A sheet steel trough for a cable chain runs beside a robot track, on stands bolted to the floor. Please design what holds the trough on each stand, at the right height.

Measure from the middle of the stand's top, which is flat over 98 mm across the trough and 60 mm along it. The trough is 100 mm wide outside, with its underside 47 mm above the stand. Its sides end in lips that turn outward by 10 mm, the undersides of which are 78 mm up. At one stand two lengths of trough meet end to end and both must be held in line.

The load is small, about 100 N a stand. Coolant drips on it. Everything here is welded and then painted. Five stands to a track, 600 pieces a year.

The piece has to bridge 47 mm of height and keep the trough from moving sideways. A U, open at the top, does both: its floor is welded to the stand and its sides to the trough. It is laser-cut and bent from 3 mm S235; at 100 N thickness is a matter of welding, not of strength.

- Inside width is 100 mm, the trough's own, so the sides locate it sideways while it is welded. They don't set its height: a loose block 44 mm high, laid on the U's floor, carries the trough until it is tacked, and is then drawn out at the open end.
- The sides end 73 mm above the stand. They lap the trough by 26 mm and stop 5 mm under its lips. A welding torch doesn't reach the top edge there, as the lips stand out 10 mm above it, so each side is welded to the trough along its two upright edges, 15 mm on each.
- The floor with its bends is 106 mm wide, and its flat part, 94 mm, lies within the stand's 98.
- It is 40 mm long. Where two troughs meet, each gets 20 mm of it, and the common sides hold them in line. It also leaves 10 mm of the stand's top free at each end for the weld.

CAD program (FreeCAD, mm):

```python
"""Trough cradle. Origin: on the floor, 72 mm below the middle of the stand's top; y runs along the trough, z up."""

import FreeCAD as App
import Part
from FreeCAD import Vector

TROUGH_W = 100
STAND_H = 72
CRADLE_T, CRADLE_TOP, CRADLE_LENGTH = 3, 145, 40


def rounded_block(width, length, bottom, top, radius):
    """A block centred on the z axis, with its two lower edges along y rounded."""
    block = Part.makeBox(width, length, top - bottom, Vector(-width / 2, -length / 2, bottom))
    edges = [e for e in block.Edges
             if abs(e.CenterOfMass.z - bottom) < 0.01 and abs(e.CenterOfMass.y) < 0.01]
    return block.makeFillet(radius, edges)


def bend_radius(t):
    return t if t < 4 else 1.25 * t


def make_trough_cradle():
    radius = bend_radius(CRADLE_T)
    outside = rounded_block(TROUGH_W + 2 * CRADLE_T, CRADLE_LENGTH, STAND_H, CRADLE_TOP, radius + CRADLE_T)
    inside = rounded_block(TROUGH_W, CRADLE_LENGTH + 2, STAND_H + CRADLE_T, CRADLE_TOP + 1, radius)
    return outside.cut(inside)


result = make_trough_cradle()
Part.show(result)
```
